This timing pulley drives a machine's feed axis from a servo motor, reversing all day at up to 64 N m. It must show no play on the shaft. Distances run forward from the shaft's shoulder.

The shaft end is 32 k6, 80 long. Its key is 10 wide, stands 3 above the shaft and lies from 25 to 75. The belt has half-inch H pitch, is 76.2 wide, runs on 16 teeth with its centre at 67, and pulls 2,000 N. Two sheet rings guide it: 48.2 bore, 69 outside, 1.52 thick.

A nut at the motor's side clamps the pulley. Its mouth is a 3° cone, 39.7 across and 4 deep, widening inward to an M42 x 1.5 thread; it is 19 long and starts at 1. A belt guard stands at 128. Oil mist, 1,200 a year.

A key alone would rock at every reversal, so the hub end becomes a collet. The opened keyway and two slits, 21 mm long, make three jaws. The nose tapers at 3° from 39.6 mm, and an M42 thread behind it draws the nut's cone up until the jaws grip the shaft. The key still carries the torque.

The toothed part is 63.3 mm across, with 16 straight-sided grooves 3.05 mm deep and R1.6 at tips and roots. It is 86 mm long, which gives the belt about 5 mm of room on each side and centres it at 67 mm. About 9 mm of steel remains between a groove and the keyway's corner.

C45 is turned to size, the keyway broached and the grooves milled. The guide rings sit on 48 mm shoulders, and a 0.8 mm lip rolled out to 50 mm holds each. The pulley ends at 112 mm, clear of the guard. Zinc protects it.

CAD program (CadQuery, mm):

```python
"""Pulley."""

import math
import cadquery as cq

LEAD_IN = 0.5
END_D = 32
KEY_W = 10
HUB_KEYWAY_DEPTH = 3.3
TEETH, PULLEY_D, GROOVE_W_ROOT, GROOVE_H, FLANK, ROOT_ROUND, TIP_ROUND = 16, 63.3, 4.19, 3.05, 20, 1.6, 1.6
TEETH_FROM = 24
TEETH_L = 86
RIM_T = 1.52
RIM_SEAT_D = 48
BEAD_D, BEAD_H = 50, 0.8  # rolled over each flange
COLLET_THREAD = 42
NOSE_D = 39.6
NOSE_L = 6.5
NOSE_TAPER = 3
COLLET_L, NECK_D, SLIT_W, SLIT_L = 18.5, 39.6, 4.8, 21


def tan(degrees):
    return math.tan(math.radians(degrees))


TEETH_TO = TEETH_FROM + TEETH_L
NOSE_END_D = NOSE_D + 2 * NOSE_L * tan(NOSE_TAPER)
SLIT_ANGLES = (120, 240)


def pulley_outlines():
    """The outside from the collet's nose to the teeth, and from the teeth to the outer end."""
    seat, near, far = RIM_SEAT_D / 2, TEETH_FROM - RIM_T, TEETH_TO + RIM_T
    rise = (COLLET_THREAD - NOSE_END_D) / 2
    nose = [
        (NOSE_D / 2, 0),
        (NOSE_END_D / 2, NOSE_L),
        (COLLET_THREAD / 2, NOSE_L + rise),
        (COLLET_THREAD / 2, COLLET_L),
        (NECK_D / 2, COLLET_L),
        (NECK_D / 2, near - BEAD_H),
        (BEAD_D / 2, near - BEAD_H),
        (BEAD_D / 2, near),
        (seat, near),
        (seat, TEETH_FROM),
    ]
    end = [(seat, TEETH_TO), (seat, far), (BEAD_D / 2, far), (BEAD_D / 2, far + BEAD_H)]
    return nose, end


def toothed_ring():
    """The toothed ring: a groove lies on +X."""
    floor, top = PULLEY_D / 2 - GROOVE_H, PULLEY_D / 2 + 1
    mouth = GROOVE_W_ROOT / 2 + (top - floor) * tan(FLANK)
    plane = cq.Workplane("XY", origin=(0, 0, TEETH_FROM))
    groove = (
        plane.polyline([(floor, -GROOVE_W_ROOT / 2), (top, -mouth), (top, mouth), (floor, GROOVE_W_ROOT / 2)])
        .close()
        .extrude(TEETH_L)
    )
    ring = plane.circle(PULLEY_D / 2).extrude(TEETH_L)
    for i in range(TEETH):
        ring = ring.cut(groove.rotate((0, 0, 0), (0, 0, 1), i * 360 / TEETH))

    def radius(edge):
        return math.hypot(edge.Center().x, edge.Center().y)

    ring = ring.edges("|Z").filter(lambda e: radius(e) > PULLEY_D / 2 - 0.1).fillet(TIP_ROUND)
    ring = ring.edges("|Z").filter(lambda e: radius(e) < floor + 0.1).fillet(ROOT_ROUND)
    return ring.cut(plane.circle(RIM_SEAT_D / 2).extrude(TEETH_L))


nose, end = pulley_outlines()
bore, length = END_D / 2, end[-1][1]
pulley = (
    cq.Workplane("XZ")
    .polyline([(bore, LEAD_IN), (bore + LEAD_IN, 0), *nose, *end, (bore + LEAD_IN, length), (bore, length - LEAD_IN)])
    .close()
    .revolve(360, (0, 0, 0), (0, 1, 0))
    .union(toothed_ring())
)

# keyway
pulley = pulley.cut(cq.Workplane("XY").box(bore + HUB_KEYWAY_DEPTH, KEY_W, length, centered=(False, True, False)))

# the keyway opened and two slits make three jaws
pulley = pulley.cut(cq.Workplane("XY").box(COLLET_THREAD, KEY_W, SLIT_L, centered=(False, True, False)))
slit = cq.Workplane("XY").box(COLLET_THREAD, SLIT_W, SLIT_L, centered=(False, True, False))
for a in SLIT_ANGLES:
    pulley = pulley.cut(slit.rotate((0, 0, 0), (0, 0, 1), a))

result = pulley
```
